Please design the cooling fan for a small pump motor. It sits on the shaft's tail, draws air in through a grille behind it and sends it forward along the motor's fins. It turns at about 1,425 rpm, continuously, in air of 10 to 40 °C beside a warm motor.

The shaft is 10.01 mm in diameter. A flat, 4 mm from the axis, runs from the datum to the shaft's end, and its inner end makes a shoulder. A circlip groove begins at 10.1 mm.

The end shield's back is 4 mm in front of the datum. Air leaves forward through a ring between radii 48 and 60.5 mm. The cowl's inside radius is 60 mm at the datum and 59.6 mm at 15.7 mm; from there it narrows as a cone to 41.7 mm at the grille, 37 mm behind the datum. The fan must run clear of all of it and stay quiet: the whole pump may make 45 dB(A). We need 3,000 a year.

Nine straight radial blades stand on a disc, all moulded in one piece. They lie parallel to the shaft, so the mould opens along the axis without slides; 1° of draft releases them. PA6-GF30 stays stiff beside the warm motor, and at a tip speed of 0.055 × 149 = 8.2 m/s the blades are hardly loaded.

The blades reach radius 55 mm, about 5 mm inside the cowl. The disc ends at 42 mm, which lets the air turn forward past its edge into the ring that feeds the fins. The blades start at 18 mm and leave an open eye for air from the grille. They are 22 mm deep, with the outer rear corner cut away by 8 × 9 mm: left square, it would touch the cowl's cone, whose radius there is only 54.3 mm.

The D-shaped bore is 9.92 mm across its round part, 0.09 mm tight on the shaft. Its flat takes the torque and stops on the shaft's shoulder. The 10 mm hub then ends just short of the circlip.

CAD program (FreeCAD, mm):

```python
"""Fan."""

import math

import FreeCAD as App
import Part
from FreeCAD import Vector

DRAFT = 1
WALL = 2
END_BEARING = (10, 16.4, 30, 9)
FAN_FLAT = 4
FAN_R = 55
FAN_DISC = 42
FAN_HUB = 8
FAN_L = 10
BLADES, BLADE_FROM, BLADE_H = 9, 18, 22


def outline(points):
    """A closed wire through the points."""
    return Part.makePolygon([Vector(*p) for p in points + points[:1]])


def turned(points):
    """An (r, z) outline, revolved about z."""
    face = Part.Face(outline([(r, 0, z) for r, z in points]))
    return face.revolve(Vector(0, 0, 0), Vector(0, 0, 1), 360)


def blade_section(z):
    """The blade's rectangle at height z, drawn in by the draft."""
    inset = z * math.tan(math.radians(DRAFT))
    x0, x1 = BLADE_FROM + inset, FAN_R - inset
    y = WALL / 2 - inset
    return outline([(x0, -y, z), (x1, -y, z), (x1, y, z), (x0, y, z)])


# disc and hub, with a fillet of 1 at the foot of the hub
disc = Part.makeCylinder(FAN_DISC, WALL)
hub = Part.makeCone(FAN_HUB, FAN_HUB - 0.4, FAN_L - WALL, Vector(0, 0, WALL))
body = disc.fuse(hub)
foot = [e for e in body.Edges
        if isinstance(e.Curve, Part.Circle) and abs(e.Curve.Radius - FAN_HUB) < 1e-4]
body = body.makeFillet(1, foot)

# blades
blade = Part.makeLoft([blade_section(0), blade_section(BLADE_H)], True, True)
blades = [blade.rotated(Vector(0, 0, 0), Vector(0, 0, 1), i * 360 / BLADES)
          for i in range(BLADES)]
body = body.multiFuse(blades).removeSplitter()
body = body.cut(turned([(FAN_R, BLADE_H - 9), (FAN_R, BLADE_H), (FAN_R - 8, BLADE_H)]))

# bore with a flat
bore_r = END_BEARING[0] / 2 - 0.04
flat_x = math.sqrt(bore_r ** 2 - FAN_FLAT ** 2)
left, right = Vector(-flat_x, FAN_FLAT, 0), Vector(flat_x, FAN_FLAT, 0)
bore = Part.Wire([
    Part.Arc(left, Vector(0, -bore_r, 0), right).toShape(),
    Part.LineSegment(right, left).toShape(),
])
body = body.cut(Part.Face(bore).extrude(Vector(0, 0, FAN_L)))
body = body.cut(Part.makeCone(5.2, 5.3, 3.5, Vector(0, 0, FAN_L - 3.5)))

result = body.removeSplitter()
Part.show(result)
```
